Design the panel that closes an opening of 20.4 × 33.0 mm in the back of a small drone and carries its power switch. The shell round the opening is 1.0 mm thick, and the panel is fitted from inside, flush with the outside. With the datum at the middle of the outer face and y aft, a button of 7.2 × 8 mm comes through at y 8.8 and a lamp window of 10.4 × 4.8 mm at y -12.4. A circuit board, 15 × 28 mm, hangs with its upper face 5.6 mm below the datum, held by two 1.7 mm screws; its switch stands under the button. A thumb may press with 10 N. The yearly need is 100,000.

A thumb's push must not drive the panel in or strip the board off it. The panel is a 1.0 mm ABS plate, injection moulded, with a flange that reaches 1.2 mm past it on every side and is glued under the shell's edge. The plate is 20 × 32.6 mm, which leaves 0.2 mm all round for the fit.

The board hangs on two posts of 3.8 mm on the centre line, at y 1 and y -6.4. That is the free strip between button and lamp window. The button lies outside the posts, so the nearer screw is pulled by 10 × 15.2 / 7.4 = 21 N, which a 1.7 mm thread in a pilot 4.6 mm deep can carry. The button's opening has 0.2 mm of play a side and the lamp window's 0.1 mm, since only the button moves.

CAD program (FreeCAD, mm):

```python
"""Top panel. Set into the back from inside; it carries the button, the lamp window and the switch board."""

import math
import FreeCAD as App
import Part
from FreeCAD import Vector

WALL, DRAFT = 1.0, 1.0
PANEL_W = 20
PANEL_L = 32.6
PANEL_T = 1.0
BUTTON_Y, BUTTON_W, BUTTON_L = 8.8, 7.2, 8
LAMP_Y, LAMP_W, LAMP_L = -12.4, 10.4, 4.8
BOSS_D = 3.8
PILOT_D = 1.35
SWITCH_SCREWS, SWITCH_DROP = [(0, 1), (0, -6.4)], 5.6


def lean(height, draft=DRAFT):
    return abs(height) * math.tan(math.radians(draft))


def post(x, y, z0, z1, d, draft=DRAFT):
    """A boss or core pin that has its diameter at z0 and narrows toward z1."""
    direction = Vector(0, 0, math.copysign(1, z1 - z0))
    return Part.makeCone(d / 2, d / 2 - lean(z1 - z0, draft), abs(z1 - z0), Vector(x, y, z0), direction)


def rounded_block(width, length, radius, top, height, y=0):
    """A block centred on (0, y) that hangs down from top, with its upright edges rounded."""
    block = Part.makeBox(width, length, height, Vector(-width / 2, y - length / 2, top - height))
    upright = [e for e in block.Edges if abs(e.Vertexes[0].Z - e.Vertexes[1].Z) > height / 2]
    return block.makeFillet(radius, upright)


panel = rounded_block(PANEL_W, PANEL_L, 1.7, 0, PANEL_T)
rim = rounded_block(PANEL_W + 2.4, PANEL_L + 2.4, 2.4, -PANEL_T, 1.1)
rim = rim.cut(rounded_block(PANEL_W - 2.4, PANEL_L - 2.4, 1, -PANEL_T, 1.1))
panel = panel.fuse(rim).removeSplitter()

panel = panel.cut(rounded_block(BUTTON_W + 0.4, BUTTON_L + 0.4, 1.2, 0, WALL, BUTTON_Y))
panel = panel.cut(rounded_block(LAMP_W + 0.2, LAMP_L + 0.2, 1.3, 0, WALL, LAMP_Y))

for x, y in SWITCH_SCREWS:
    panel = panel.fuse(post(x, y, -0.9, -SWITCH_DROP, BOSS_D)).removeSplitter()
    panel = panel.cut(post(x, y, -SWITCH_DROP, -PANEL_T, PILOT_D + 0.05, 0.5))

result = panel
Part.show(result)
```
